Needed 400 times a year, this gear case of an indoor robot gripper sits on a body of 67.4 mm diameter with a 44 mm bore; that seat is z = 0. Three finger shafts stand at radius 24.4, at 0°, 120° and 240°, each in a 15 × 5 mm bearing whose top is at z = 8.5, taking up to 675 N sideways; their gears are 33.6 mm across, from z = 11. A 32 mm gearhead hangs below, face at z = 5.5, with a 19 mm pilot and four M3 screws on a 26 mm circle. The lid meets the rim at z = 35.5 and has pads at z = 29, with dowels at radius 19.5, 60° and 180°. M4 screws pass down at radius 26, at 60°, 180° and 300°; a body dowel stands there at 45°. Each finger's 4 mm stop pin, 11 mm from its shaft, −120° from outward, takes 673 N at z = 12.5. A sensor board below, flat against z = 0, reads the first shaft's end; it is an arc 11 mm wide at radius 24.4, with its round ends centred at ±18°, and is held by two M2 screws at radius 26.5, ±22°. With the fingers open, each gear's 2.5 mm timing hole stands 11 mm from its shaft, −55° from outward.

Gear centres and bearing alignment govern this case, so the bearing seats, the gearhead's pilot bore and the lid's dowel holes are cut in one set-up, together with the gear room. The blank is 6061-T6: its underside is turned with the 43.96 mm spigot, then the three-lobed outline is milled.

The floor is 8.5 mm thick. It takes the 5 mm bearings from above and the gearhead in a 5.5 mm recess from below, which leaves 3 mm under the M3 heads. The stop pins sit 6.5 mm deep. At 673 N the seat, 5.6 mm long between the chamfers, sees about 673/(4 × 5.6) × (1 + 6 × 7.1/5.6) = 260 MPa, just below the alloy's yield of about 275 MPa.

Walls are 2 mm. Three columns, 7.5 mm wide, carry the lid's pads and the M4 holes; they clear the tooth tips by 1.8 mm. A 10 mm window under the first shaft lets the sensor see its end. Timing holes of 2.5 mm go through the floor for jig pins, and two pockets beside the bearings save mass.

The model, in build123d:

```python
"""Head."""

from math import cos, radians, sin, sqrt, tan
from build123d import *

PITCH = {2: 0.4, 2.5: 0.45, 3: 0.5, 4: 0.7, 6: 1}
CLEARANCE = {2: 2.4, 2.5: 2.9, 3: 3.4, 4: 4.5, 6: 6.6}
PILOT_PLAY = 0.04
PRESS = 0.02
BEARING_FIT = 0.01
DOWEL_D = 3
DOWEL_HOLE_DEPTH = 5
DOWEL_PRESS_D, DOWEL_SLIP_DS = DOWEL_D - PRESS, (3.03, 3.07)  # one dowel of a pair locates, the other only clocks
LEAD_IN = 0.3
EDGE = 0.4
WALL = 2
MODULE = 0.8
PINION_TEETH, WHEEL_TEETH = 21, 40
SHAFT_R = MODULE * (PINION_TEETH + WHEEL_TEETH) / 2
FINGER_ANGLES = (0, 120, 240)
STOP_R = 11
STOP_ANGLE = -120
STOP_PIN_D = 4.01
STOP_PIN_DEPTH = 6.5
TIMING_ANGLE, TIMING_HOLE_D = -55, 2.5
LOWER_BEARING = (6, 15, 5, 8.9)
LOWER_SEAT_D = LOWER_BEARING[1] - BEARING_FIT
CORNER_R = 4.2
BODY_H = 77
WAIST_R = 28.3
WAIST_Z = 53
FLARE_R = 56
NECK_D = 44
NECK_DOWEL_ANGLE = 45
LOBE_R, HEAD_H, CONE_ANGLE = 22.3, 35.5, 26
HEAD_FLOOR, SPIGOT_L, SPIGOT_BORE = 8.5, 2, 40
DRIVE_RECESS_D, DRIVE_SEAT = 32.2, 5.5
COLUMN_W, COLUMN_DOWEL_R = 7.5, 19.5
SUMP_D, SUMP_ANGLE, SUMP_FLOOR = 11.5, 33, 2  # lightening pockets beside two of the bearings
SEAT_RELIEF_D, SEAT_RELIEF_DEPTH = 10.5, 1.3
LID_SCREW = 4
LID_SCREW_R = 26
LID_SCREW_ANGLES = (60, 180, 300)
BOSS_H = 6.5
PILOT_D = 19
GEARHEAD_PCD = 26
GEARHEAD_SCREW = 3
MINI_SCREW = 2
SENSOR_W = 11
SENSOR_ARC = 18
SENSOR_PLAY = 0.5
SENSOR_WINDOW_D = 10
SENSOR_SCREW_R = 26.5
SENSOR_SCREW_ANGLE = 22
SENSOR_THREAD_DEPTH = 5
UP, DOWN = (Align.CENTER, Align.CENTER, Align.MIN), (Align.CENTER, Align.CENTER, Align.MAX)
CUT = Mode.SUBTRACT


def polar(r, angle):
    return r * cos(radians(angle)), r * sin(radians(angle))


def ring(r, angles):
    return [polar(r, a) for a in angles]


def four_ways(r, angle):
    """Four places, mirrored about both axes."""
    return ring(r, (angle, 180 - angle, 180 + angle, -angle))


def beside_shafts(r, angle):
    """The same place beside each finger's shaft; the angle is measured from the open finger."""
    return [(x + polar(r, finger + angle)[0], y + polar(r, finger + angle)[1]) for (x, y), finger in zip(SHAFTS, FINGER_ANGLES)]


def at_height(places, z):
    return Locations(*[(x, y, z) for x, y in places])


def from_below(places, z=0):
    return Locations(*[Location((x, y, z), (180, 0, 0)) for x, y in places])


SHAFTS = ring(SHAFT_R, FINGER_ANGLES)
LID_SCREWS = ring(LID_SCREW_R, LID_SCREW_ANGLES)
LID_DOWELS = ring(COLUMN_DOWEL_R, LID_SCREW_ANGLES[:2])
SUMPS = ring(LID_SCREW_R, [angle + SUMP_ANGLE for angle in FINGER_ANGLES[1:]])
NECK_DOWEL = polar(LID_SCREW_R, NECK_DOWEL_ANGLE)
GEARHEAD_SCREWS = four_ways(GEARHEAD_PCD / 2, 45)
SENSOR_SCREWS = ring(SENSOR_SCREW_R, (-SENSOR_SCREW_ANGLE, SENSOR_SCREW_ANGLE))
STOP_PINS = beside_shafts(STOP_R, STOP_ANGLE)
TIMING_HOLES = beside_shafts(STOP_R, TIMING_ANGLE)


def half_section(outline):
    """A turned piece's half section from (radius, z) corners; a third number is the radius of the arc that leads there."""
    with BuildSketch(Plane.XZ, mode=Mode.PRIVATE) as section:
        with BuildLine():
            for start, end in zip(outline, outline[1:] + outline[:1]):
                if len(end) == 3:
                    RadiusArc(start[:2], end[:2], end[2])
                elif start[:2] != end:
                    Line(start[:2], end)
        make_face()
    return section.sketch


def drill_depth(size, thread_depth):
    return thread_depth + 1.6 * PITCH[size]


def blind_hole(d, depth):
    """A hole down from the current places, ending in a 140 degree drill point."""
    point = d / 2 * tan(radians(20))
    Cylinder(d / 2, depth, align=DOWN, mode=CUT)
    with Locations((0, 0, -depth)):
        Cone(0, d / 2, point, align=DOWN, mode=CUT)


def tapped_hole(size, depth):
    Cylinder(size / 2, depth, align=DOWN, mode=CUT)
    blind_hole(size - PITCH[size], drill_depth(size, depth))


def lead_in(d, size=LEAD_IN):
    Cone(d / 2, d / 2 + size, size, align=DOWN, mode=CUT)


def dowel_hole(d):
    blind_hole(d, DOWEL_HOLE_DEPTH)
    lead_in(d)


def sharp_corners(sketch):
    """The corners of a pocket that point outward, where a cutter leaves its radius."""
    found = []
    for face in sketch.faces():
        for corner in face.vertices():
            round_it = [face.is_inside(Vector(corner) + Vector(*polar(0.05, a))) for a in range(5, 360, 10)]
            if sum(round_it) < 17:
                found.append(corner)
    return found


def lobed_outline(radius):
    with BuildSketch(mode=Mode.PRIVATE) as outline:
        RegularPolygon(SHAFT_R, 3)
        offset(amount=radius)
    return outline.sketch


def arc_slots(radius, width, arcs):
    with BuildSketch(mode=Mode.PRIVATE) as slots:
        for start, end in arcs:
            SlotArc(Edge.make_circle(radius, start_angle=start, end_angle=end), width)
    return slots.sketch


def sensor_outline(play=0):
    return arc_slots(SHAFT_R, SENSOR_W + 2 * play, [(-SENSOR_ARC, SENSOR_ARC)])


FLARE_CENTRE = WAIST_R + FLARE_R
BODY_TOP_R = FLARE_CENTRE - sqrt(FLARE_R**2 - (BODY_H - WAIST_Z) ** 2)
HEAD_BLANK_R = SHAFT_R + LOBE_R + 0.5


def head_underside():
    """Seat for the gearhead, spigot and cone, from the axis outward."""
    spigot, recess = (NECK_D - PILOT_PLAY) / 2, DRIVE_RECESS_D / 2
    return [(0, DRIVE_SEAT), (recess, DRIVE_SEAT), (recess, 0), (SPIGOT_BORE / 2, -SPIGOT_L), (spigot - EDGE, -SPIGOT_L), (spigot, EDGE - SPIGOT_L),
            (spigot, 0), (BODY_TOP_R, 0), (HEAD_BLANK_R, (HEAD_BLANK_R - BODY_TOP_R) * tan(radians(CONE_ANGLE)))]


def head_pockets():
    with BuildSketch(mode=Mode.PRIVATE) as gear_room:
        add(lobed_outline(LOBE_R - WALL))
        with PolarLocations(COLUMN_DOWEL_R + COLUMN_W, 3, LID_SCREW_ANGLES[0]):
            SlotCenterToCenter(2 * COLUMN_W, COLUMN_W, mode=CUT)
        fillet(sharp_corners(gear_room), CORNER_R)
    return [(lobed_outline(LOBE_R - WALL), HEAD_H - BOSS_H), (gear_room.sketch, HEAD_FLOOR)]


seat_d, seat_depth = LOWER_SEAT_D, LOWER_BEARING[2]
with BuildPart() as head:
    revolve(half_section(head_underside() + [(HEAD_BLANK_R, HEAD_H), (0, HEAD_H)]), Axis.Z)
    extrude(lobed_outline(LOBE_R), HEAD_H, both=True, mode=Mode.INTERSECT)
    for outline, floor in head_pockets():
        extrude(Pos(0, 0, floor) * outline, HEAD_H, dir=(0, 0, 1), mode=CUT)
    with at_height(SHAFTS, HEAD_FLOOR):
        Cylinder(seat_d / 2, seat_depth, align=DOWN, mode=CUT)
        Cylinder(SEAT_RELIEF_D / 2, seat_depth + SEAT_RELIEF_DEPTH, align=DOWN, mode=CUT)
        lead_in(seat_d)
    with at_height(SUMPS, SUMP_FLOOR):
        Cylinder(SUMP_D / 2, HEAD_FLOOR, align=UP, mode=CUT)
    with at_height(STOP_PINS, HEAD_FLOOR):
        blind_hole(STOP_PIN_D - PRESS, STOP_PIN_DEPTH)
        lead_in(STOP_PIN_D - PRESS)
    with Locations(*TIMING_HOLES):
        Hole(TIMING_HOLE_D / 2)
    extrude(sensor_outline(SENSOR_PLAY), SPIGOT_L, dir=(0, 0, -1), mode=CUT)
    with Locations(SHAFTS[0]):
        Hole(SENSOR_WINDOW_D / 2)
    with from_below(SENSOR_SCREWS):
        tapped_hole(MINI_SCREW, SENSOR_THREAD_DEPTH)
    Hole((PILOT_D + PILOT_PLAY) / 2)
    with at_height(GEARHEAD_SCREWS, HEAD_FLOOR):
        Hole(CLEARANCE[GEARHEAD_SCREW] / 2)
    with at_height(LID_SCREWS, 0):
        Hole(CLEARANCE[LID_SCREW] / 2)
    with at_height(LID_DOWELS, HEAD_H - BOSS_H):
        dowel_hole(DOWEL_PRESS_D)
    with from_below([NECK_DOWEL]):
        dowel_hole(DOWEL_SLIP_DS[1])

result = head.part
```
